A submersible's compass must sit high in the nose, as far as possible from the battery's currents. This part holds it inside the nose dome.

Heights are from the hull's axis; the part's front face is the datum along it.
- Dome: aluminium, spherical inside with a 267 mm radius, its centre on the axis 155 mm behind the datum.
- Compass: 60 g, base 64 x 40 mm, on the rear face, with its middle 165 mm up. Two M4 screws sit 26 mm either side.
- Its cable leaves downward and must be tied 95 mm up.
- The part must not be magnetic or let the compass turn.
- Dry air; 25 a year.

Steel near a compass would pull it off, so this is aluminium, and a grade that welds to the dome.

It is a flat plate, 80 mm wide and 6 mm thick, hanging from the dome's roof. The width leaves 8 mm on each side of the compass. The lower end stops 80 mm above the axis, just below the cable's tie, with rounded corners. The 6 mm gives the M4 screws one and a half diameters of thread.

The upper rim needs the most care. The dome slopes there: its inside is about 217 mm high at the front face and 222 at the rear. The rim is therefore milled to a sphere 0.2 mm smaller than the dome, and fits closely along the whole weld.

Two 6 mm holes, 12 mm apart, take the cable tie.

CAD program (build123d, mm):

```python
"""Compass bracket, drawn lying on its front face: Y is the height above the hull's axis, and Z runs aft from the front face."""

import math
from collections import namedtuple
from build123d import *

def sin(degrees):
    return math.sin(math.radians(degrees))


def cos(degrees):
    return math.cos(math.radians(degrees))


def polar(radius, degrees):
    return radius * cos(degrees), radius * sin(degrees)


Bore = namedtuple("Bore", "at along d depth tap sink flat ream fine", defaults=(0, 0, False, False, 0))
DOWN = (0, 0, -1)
PITCH = {3: 0.5, 4: 0.7, 5: 0.8, 6: 1, 8: 1.25, 10: 1.5, 12: 1.75, 16: 2}
TAP_DRILL = {3: 2.5, 4: 3.3, 5: 4.2, 6: 5, 8: 6.8, 10: 8.5, 12: 10.2, 16: 14}


def tapped(at, way, size, depth):
    return Bore(at, way, size, depth + 2 * PITCH[size], depth)


def tap_drill(hole):
    return hole.d - hole.fine if hole.fine else TAP_DRILL[hole.d]


HULL_R = 275
END_WALL = 8
WELD_GAP = 0.2
PANEL_T = 6
Unit = namedtuple("Unit", "at base screw")
COMPASS = Unit((0, 165), (64, 40), 26)
COMPASS_X, BRACKET_W, BRACKET_BOTTOM, BRACKET_TIE = 120, 80, 80, (0, 95, 90)
BRACKET_R, BRACKET_CENTRE = HULL_R - END_WALL - WELD_GAP, HULL_R - COMPASS_X  # its rim is bevelled to the dome's sphere for the weld


def unit_spots(*units):
    return [(u.at[0] + side * u.screw, u.at[1]) for u in units for side in (-1, 1)]


BRACKET_HOLES = [tapped((*p, PANEL_T), DOWN, 4, PANEL_T + 2) for p in unit_spots(COMPASS)]


def half_section(points):
    """The face through (diameter, z) points, to be revolved about Z."""
    with BuildSketch(Plane.XZ) as section:
        with BuildLine():
            for a, b in zip(points, [*points[1:], points[0][:2]]):
                if len(b) > 2:
                    RadiusArc((a[0] / 2, a[1]), (b[0] / 2, b[1]), b[2])
                elif a[:2] != b:
                    Line((a[0] / 2, a[1]), (b[0] / 2, b[1]))
        make_face()
    return section.sketch


def drill(holes):
    """Cuts holes in the piece being built; threads are plain, at the major diameter."""
    for hole in holes:
        mouth = Plane(hole.at, z_dir=hole.along)
        radius = (tap_drill(hole) if hole.tap else hole.d) / 2
        steps = [(2 * radius, 0)]
        if hole.tap:
            steps = [(hole.d, 0), (hole.d, hole.tap), (2 * radius, hole.tap)]
        if hole.sink:
            steps = [(hole.sink, 0), (hole.d, (hole.sink - hole.d) / 2)]
        point = 0 if hole.flat else 0.6 * radius
        revolve(mouth * half_section([(0, 0), *steps, (2 * radius, hole.depth), (0, hole.depth + point)]), Axis(hole.at, hole.along), mode=Mode.SUBTRACT)


def tie_holes(*ties):
    """Each cable tie goes round a bridge between two holes."""
    return [Vector(x, y) + Vector(polar(6, turn + side)) for x, y, turn in ties for side in (-90, 90)]


with BuildPart() as plate:
    with BuildSketch():
        with Locations((0, BRACKET_BOTTOM)):
            RectangleRounded(BRACKET_W, HULL_R, 10, align=(Align.CENTER, Align.MIN))
        with Locations(tie_holes(BRACKET_TIE)):
            Circle(3, mode=Mode.SUBTRACT)
    extrude(amount=PANEL_T)
    with Locations((0, 0, BRACKET_CENTRE)):
        Sphere(BRACKET_R, mode=Mode.INTERSECT)
    drill(BRACKET_HOLES)

result = plate.part
```
